- Carries a camera's optics above a dark chamber and encloses the light path; 800 a year.
- Datum: top of the chamber's 1.5 mm steel deck, on the optical axis (mm).
- A cap plate, 1.5 thick, closes the top. The close-up lens's glass sits 20 above the cap, with a 42 mm aperture; the camera ends 163 above the cap.
- Focus: 300 to 500 from that lens.
- Gels up to 120 × 120 and 6 thick lie on a tray 180.5 below the datum, or on glass 283 below.
- The roof is 306 above the datum. The finished box is lifted by 17 as it slides in beneath.
- A circuit board stands 50 from the axis on one side, a power supply 51.5 on the other.
- Optics weigh 0.75 kg.
- Light from the vented cabinet must stay out.

A closed tube has no long seam that could leak light, and two square saw cuts finish it. The tower is therefore a length of S235 square tube, 90 × 90 × 2 mm, welded to deck and cap and coated matt black.

Its length of 115 mm comes from the focus range. The lens is then 115 + 1.5 + 20 + 180.5 = 317 mm above the tray and 419.5 mm above the glass. The top of a 6 mm gel on the tray lies at 311 mm, so a tower more than 11 mm shorter would lose focus there. Upward, the camera ends at 279.5 mm; with the 17 mm lift, 9.5 mm remain under the roof.

The width has limits on both sides. At the deck, the view of a 120 mm gel is about 120 × 136.5 / 317 + 42 × 180.5 / 317 = 76 mm wide, and the tube is 86 mm inside. Outside, 5 mm remain to the circuit board.

CAD program (build123d, mm):

```python
"""Lens tower."""

from build123d import *

CUT = Mode.SUBTRACT
TOWER, TOWER_H, TOWER_T = 90, 115, 2


def plate(w, h, t, r=0, z=0, draft=0):
    with BuildPart() as slab:
        with BuildSketch(Plane.XY.offset(z)):
            RectangleRounded(w, h, r) if r else Rectangle(w, h)
        extrude(amount=t, taper=draft)
    return slab.part


w = TOWER
h = TOWER
band = TOWER_T
t = TOWER_H
r = 2 * TOWER_T

with BuildPart() as seal:
    add(plate(w, h, t, r))
    add(plate(w - 2 * band, h - 2 * band, t, 2), mode=CUT)

result = seal.part
```
